- Closes the undriven end of a robot vacuum's main brush and carries its bearing pin. The owner lifts the brush out to clear hair.
- Datum: the end face of the brush's core, on its axis; z outward.
- Core: ABS, 17.2 mm across its ridges. Its bore is 8.4 at the mouth and narrows by 0.6 degrees a side. A slot 3 wide, 13.8 long and 4 deep crosses it. This part is glued in.
- Pin: half-length taper grooved pin ISO 8745, 3 x 16 mm, steel, from z -6.1 to z 9.9, with its plain half outward. It runs in a fixed bush from z 5.7 to 9.7, whose holder starts at z 5.7.
- The housing's end wall starts at z 3; from there on the room is a slot 12 wide.
- Radial load at the bush up to 10 N; about 1,000 rpm.
- 100,000 a year.

The pin has to stay square to the core, so most of this ABS moulding is there to grip it. The bore is 2.95 mm and holds the pin from z -4.1 to z 5.4, or 9.5 mm. With 10 N at the bush, 7 mm from the middle of that length, the pressure is 6 × 70 / (3 × 9.5²) plus 10 / (3 × 9.5), about 2 MPa.

A spigot 8.3 across and 8 long fills the core's bore with matching draft. A cross key, 2.8 wide and 3.6 deep, keeps the two from turning on each other. The spigot has 0.1 mm of play in the bore, so it is the glue that keeps it in. The spigot's inner end is opened to 4.8 mm, which leaves an even 1.7 mm wall and room for the pin's tail.

The flange, 18 across and 1.5 thick, covers the core's ridges and ends before the housing's wall. Then a 7 mm neck passes through the 12 mm slot and stops 0.3 mm short of the bush's holder.

CAD program (OpenSCAD, mm):

```openscad
// Roller idle end.

$fn = 96;

DRAFT = 1;
DEEP_DRAFT = 0.6;
PLAY = 0.3;  // between mouldings that slide or drop into each other
PRESS = 0.05;
ROLLER_X = -3.5;
ROLLER_L = 158;
CORE_D = 16;
CORE_WALL = 3.8;
END_D = 18;
END_T = 1.5;
END_SPIGOT = 8;
END_KEY = 3;
ROLLER_PIN = [3, 16];
CAP_X = -88.2;
CAP_T = 5.4;

IDLE_NECK = ROLLER_X - ROLLER_L / 2 - CAP_X - PLAY;
eps = 0.01;

// A centred block that has its size at the height start and narrows toward end.
module block(size, start, end, angle = DRAFT) {
    high = abs(end - start);
    inset = 2 * high * tan(angle);
    translate([0, 0, start])
        mirror([0, 0, end < start ? 1 : 0])
            linear_extrude(high, scale = [1 - inset / size[0], 1 - inset / size[1]])
                square(size, center = true);
}

// A round post or hole that is d across at start and narrows toward end.
module post(d, start, end, angle = DRAFT) {
    high = abs(end - start);
    narrow = d / 2 - high * tan(angle);
    translate([0, 0, min(start, end)])
        cylinder(h = high, r1 = end > start ? d / 2 : narrow, r2 = end > start ? narrow : d / 2);
}

module bore(d, start, end) {
    post(d, start, end, 0);
}

// A flange with a keyed spigot; z = 0 is the core's end.
module roller_end() {
    spigot = CORE_D - 2 * CORE_WALL - 0.1;
    bore(END_D, 0, END_T);
    post(spigot, 0, -END_SPIGOT, DEEP_DRAFT);
    block([END_KEY - 0.2, CORE_D - 2.4], 0, -3.6);
}

difference() {
    union() {
        roller_end();
        post(7, END_T, IDLE_NECK);
    }
    post(CORE_D - 2 * CORE_WALL - 3.6, -END_SPIGOT - eps,
         CAP_T - 1.4 + IDLE_NECK + PLAY - ROLLER_PIN[1] + 2.2);
    bore(ROLLER_PIN[0] - PRESS, -END_SPIGOT - eps, IDLE_NECK + eps);
}
```
